A two-part adhesive is dosed by two pistons under one crosshead. Design the piston with its rod; 40 a year.

- Cylinder: 30 mm bore, chromed. Heights are from its foot.
- Crosshead: its underside travels from 429 down to 329. An M8 screw comes through it and reaches 14 mm below.
- At the bottom of the stroke the piston's face should be 5 mm above the foot.
- Rod guide: bore 24.1 mm, from 188 to 329.
- Paste with abrasive filler, 28 bar while dosing. On refill the piston is drawn up and no air may get past it.
- Metal must not touch the bore.
- Seals are changed on site, with the piston lifted out from above.

The heights fix the length: 329 - 5 = 324 mm. Head and rod are turned in one piece from 304, between chuck and centre, so they stay in line and no joint can work loose.

The head is 29.7 mm across and 26 long, 0.15 mm clear of the bore all round. It has three grooves. Lowest is a polyurethane lip seal that opens toward the paste and tightens with pressure. Next comes a guide band, which stands proud and keeps metal off the chrome. On top an O-ring keeps air out on refill, when the lip seal has little pressure to help it.

The rod is 23.9 mm, a sliding fit in the guide. The load is 2.8 x 707 = 1,980 N, only 5 MPa where the rod is drilled for its thread, so the guide sets its thickness, not strength. An M8 thread 16 mm deep in its end takes the crosshead's screw.

CAD program (build123d, mm):

```python
"""Piston. Its face is z = 0, which is 5 mm above the cylinder's foot at the bottom of the stroke."""

from build123d import *

UP = (0, 0, 1)
RIGHT = (1, 0, 0)
BACK = (0, 1, 0)
PITCH = {3: 0.5, 4: 0.7, 5: 0.8, 6: 1, 8: 1.25, 10: 1.5, 12: 1.75, 20: 2.5}
ROD_THREAD = 16
BORE = 30
ROD_D, PISTON_L, PISTON_HEAD = 24, 324, 26
PISTON_GROOVES = {"Piston lip seal": (24, 5, 5.5), "Piston guide band": (27, 6, 14), "Piston seal": (25, 4, 21.5)}  # root, width and middle


def at(point=(0, 0, 0), way=UP, x=None):
    """The place whose z runs along way."""
    return Plane(origin=point, x_dir=x or (BACK if abs(way[0]) > 0.9 else RIGHT), z_dir=way).location


def turned(profile, mode=Mode.ADD):
    with BuildSketch(Plane.XZ) as half:
        Polygon(*profile, align=None)
    revolve(half.sketch, Axis.Z, mode=mode)


def drill(points, way, d, depth):
    """Holes from the face that looks along way."""
    with Locations(*[at(p, way) for p in points]):
        Cylinder(d / 2, depth, align=(Align.CENTER, Align.CENTER, Align.MAX), mode=Mode.SUBTRACT)


def tapped(points, way, m, depth):
    """Blind threads, drilled four pitches deeper."""
    drill(points, way, m, depth)
    drill(points, way, round(m - PITCH[m] + 0.01, 1), depth + 4 * PITCH[m])


PISTON = [(0, 0), (BORE / 2 - 1, 0), (BORE / 2 - 0.15, 1), (BORE / 2 - 0.15, PISTON_HEAD), (ROD_D / 2 - 0.05, PISTON_HEAD), (ROD_D / 2 - 0.05, PISTON_L - 1), (ROD_D / 2 - 1, PISTON_L), (0, PISTON_L)]


def groove(root, width, z):
    turned([(root / 2, z - width / 2), (root, z - width / 2), (root, z + width / 2), (root / 2, z + width / 2)], Mode.SUBTRACT)


with BuildPart() as piston:
    turned(PISTON)
    for root, width, z in PISTON_GROOVES.values():
        groove(root, width, z)
    tapped([(0, 0, PISTON_L)], UP, 8, ROD_THREAD)

result = piston.part
```
